A short belt climbs out of the top of a drive housing to a motor pulley above. I need the piece that covers the housing's top round that belt and carries the guard box over it.

Datum is the drive shaft's axis: x across it, y along it. The housing's top reaches x ±41 and y −40 to 53, with M4 threads at (±31, −35) and (±18, 8). The module's end plate stands against the housing's −x side, from x −55 to −41, with its top 4 mm lower. The box stands on your piece and covers x ±35, y −31 to 52.5. It has M4 threads in its underside at (±23, −18) and (±29, 8), and is open on top until its lid goes on. The belt's two runs lean inward and pass between x 20 and 26 on each side, y 32.5 to 47.5. A motor plate slides up and down on the plane y = 53. The only load is someone leaning on the box. 500 a year.

Two sets of screws work in opposite directions here. The box is screwed on first, from below, and then the pair goes onto the housing with screws from above, two of them reached through the open box. Each set needs its heads sunk 4.5 deep, so that the plate lies flat on the housing and the screws stay out of the way. At 10 thick, 5.5 mm remains under every head.

Each belt run gets its own notch, 12 wide and centred at x ±23, which leaves about 3 mm beside the belt. The notches are open toward the motor plate, so the plate can be lifted off or put on without unthreading the belt, and the metal between them stays.

The rear edge stops at y 52.5, so it can't rub on the sliding motor plate. It is milled from 6061-T6 flat bar, counterbored from both sides and anodised.

The model, in OpenSCAD:

```openscad
// Foot plate. x and y are the brief's; z = 0 is the plate's underside, on the housing's top, 40 above the drive shaft's axis.

$fn = 96;
eps = 0.01;

CAP_T = 5;
BASE_L = 825;
BASE_END = CAP_T + BASE_L;
DRIVE_X = 885;
PLATE_T = 14;
HOUSING_HALF = DRIVE_X - BASE_END - PLATE_T;
NEAR_Y = -40;
FAR_Y = 53;
LARGE_BORE_Y = 29;
CORNER = 2;
FOOT_T = 10;
FOOT_FRONT = -49;
FOOT_CORNER = 12;
FOOT_SCREWS = [for (p = [[31, -35], [18, 8]], s = [-1, 1]) [s * p[0], p[1]]];
NOTCH_X = 23;
NOTCH_W = 12;  // a notch for each run of the short belt
BOX_FAR = FAR_Y - 0.5;
LID_SCREWS = [for (y = [-18, 48], s = [-1, 1]) [s * 23, y]];
BOX_SCREWS = [for (p = [LID_SCREWS[1], [29, 8]], s = [-1, 1]) [s * p[0], p[1]]];
SCREW_HOLE = 4.5;
SCREW_HEAD = 8;
SCREW_SINK = 4.5;


// Screw holes up through the plate, with their heads sunk into its underside.
module counterbored(points, depth) {
    for (p = points)
        translate([p[0], p[1], -eps]) {
            cylinder(d = SCREW_HOLE, h = depth + 2 * eps);
            cylinder(d = SCREW_HEAD, h = SCREW_SINK + eps);
        }
}

// A rectangle with chamfered corners.
module plate(u0, u1, v0, v1, corner) {
    polygon([
        [u0 + corner, v0], [u1 - corner, v0],
        [u1, v0 + corner], [u1, v1 - corner],
        [u1 - corner, v1], [u0 + corner, v1],
        [u0, v1 - corner], [u0, v0 + corner]
    ]);
}

module foot_outline() {
    difference() {
        plate(FOOT_FRONT, HOUSING_HALF, NEAR_Y, BOX_FAR, CORNER);
        translate([FOOT_FRONT, BOX_FAR])
            circle(FOOT_CORNER, $fn = 4);
        for (x = [-NOTCH_X, NOTCH_X])
            hull() {
                translate([x, LARGE_BORE_Y + NOTCH_W / 2])
                    circle(d = NOTCH_W);
                translate([x, FAR_Y])
                    circle(d = NOTCH_W);
            }
    }
}

module foot() {
    difference() {
        linear_extrude(FOOT_T)
            foot_outline();
        translate([0, 0, FOOT_T])
            mirror([0, 0, 1])
                counterbored(FOOT_SCREWS, FOOT_T);
        counterbored(BOX_SCREWS, FOOT_T);
    }
}

foot();
```
